On a toy quadcopter the video antenna, a rod 3 mm across and 30 mm long with a 0.8 mm cable leaving one end, has to be held beside a landing leg. Taking the rod's middle as datum and its length as y, with the cable at the −y end, the leg offers a round face 5.4 mm across at x 6, centred on the x axis, through which a 1.4 mm thread-forming screw projects 3 mm toward the rod. The rod is pushed in by hand from the −x side and must stay put through landing shocks of about 0.7 N and light tugs on the cable, outdoors, in 100,000 craft a year.

The rod should go in by hand and stay, so the holder is an ABS snap moulding, open toward −x. Two pairs of jaws at y ±9.1 narrow to 2.4 mm, which gives each barb 0.3 mm of bite on the 3 mm rod. A plain guide in the middle keeps the rod straight.

Jaws this short would be stiff on a solid back. The 1 mm back plate therefore has a 3.1 mm wide slot behind each pair, leaving narrow bars that twist as the jaws open. The same slots let the mould's steel reach the barbs, so no slide is needed.

Tugs on the cable are taken by end walls with 0.2 mm of play at each end of the rod. One wall has a 1.1 mm slot for the cable. The boss reaches to x 6 and is cored 3.6 mm deep, so the 3 mm of screw doesn't bottom.

CAD program (build123d, mm):

```python
"""Antenna holder. A channel with two pairs of jaws, a guide between them and two end walls, open toward -x; its boss is screwed to the round face on the landing leg."""

import math
from build123d import *

DRAFT = 1  # degrees; lets the boss, jaws and walls leave the mould
PILOT = 1.1
BOSS = 3.0
ANTENNA_AT, ANTENNA_D, ANTENNA_L = (30.2, 36.8, 35), 3, 30
JAW_Y, JAW_W, JAW_BITE, FORK_Y, HOLDER_PLAY, HOLDER_END = 9.1, 5, 0.3, 3, 0.2, 1.2
EYE_X = (36.2, 41.6)
LEAD_D = 0.8


def peg(d, root, tip):
    """A round boss or core pin along z, d across at its tip and drafted toward its root."""
    grow = abs(tip - root) * math.tan(math.radians(DRAFT))
    return Solid.make_cone(d / 2 + grow, d / 2, abs(tip - root), Plane((0, 0, root), x_dir=(1, 0, 0), z_dir=(0, 0, tip - root)))


def pilot(mouth, floor):
    """The cored hole for a thread-forming screw, with its lead-in."""
    frame = Plane((0, 0, mouth), x_dir=(1, 0, 0), z_dir=(0, 0, floor - mouth))
    return Solid.make_cylinder(PILOT / 2, abs(floor - mouth), frame).fuse(Solid.make_cone(PILOT / 2 + 0.25, PILOT / 2 - 0.05, 0.3, frame))


def blade(x, y, root, tip):
    """A rib or a blade of steel along z, x by y at its tip and drafted toward its root."""
    grow = 2 * abs(tip - root) * math.tan(math.radians(DRAFT))
    return Solid.make_loft([Wire.make_rect(x + g, y + g, Plane.XY.offset(z)) for g, z in ((grow, root), (0, tip))], ruled=True)


r, reach, end = ANTENNA_D / 2, EYE_X[0] - ANTENNA_AT[0], ANTENNA_L / 2 + HOLDER_PLAY
with BuildPart() as holder:
    with BuildSketch(Plane.YZ.offset(r)):
        RectangleRounded(2 * (end + HOLDER_END + 0.2), ANTENNA_D + 2.5, 0.5)
    extrude(amount=1)
    with Locations(Rot(Y=90)):
        add(peg(BOSS + 0.6, r + 0.5, reach))
        add(pilot(reach, r + 0.9), mode=Mode.SUBTRACT)
        with Locations((0, -JAW_Y), (0, 0), (0, JAW_Y)):
            add(blade(ANTENNA_D + 2.1, JAW_W, r, -r - 0.8))
        with GridLocations(0, 2 * end + HOLDER_END, 1, 2):
            add(blade(ANTENNA_D + 1.2, HOLDER_END, r, -r))
        with Locations((0, -end)):  # way for the cable
            add(blade(LEAD_D + 0.3, 3, -r - 1, 0.6), mode=Mode.SUBTRACT)
    with BuildSketch(Plane.XZ):  # a plain guide in the middle
        Polygon((r, r - 0.04), (-r - 1, r + 0.05), (-r - 1, -r - 0.05), (r, 0.04 - r), align=None)
    extrude(amount=JAW_W, both=True, mode=Mode.SUBTRACT)
    for y in (-JAW_Y, JAW_Y):  # barbed jaws, on two bars that twist as they open
        with BuildSketch(Plane.XZ.offset(-y)):
            side = [(r + 0.1, r + 0.03), (-0.4, r - 0.04), (-1, r - JAW_BITE), (-r, r - JAW_BITE), (-r - 1, r + 0.15)]
            Polygon(*side, *[(x, -z) for x, z in side[::-1]], align=None)
        extrude(amount=JAW_W / 2 + 0.2, both=True, mode=Mode.SUBTRACT)
        with Locations(Location((0, math.copysign(FORK_Y + end, y) / 2, 0), (0, 90, 0))):
            add(blade(ANTENNA_D + 0.1, end - FORK_Y - 0.2, r + 2, r - 0.01), mode=Mode.SUBTRACT)

result = holder.part
```
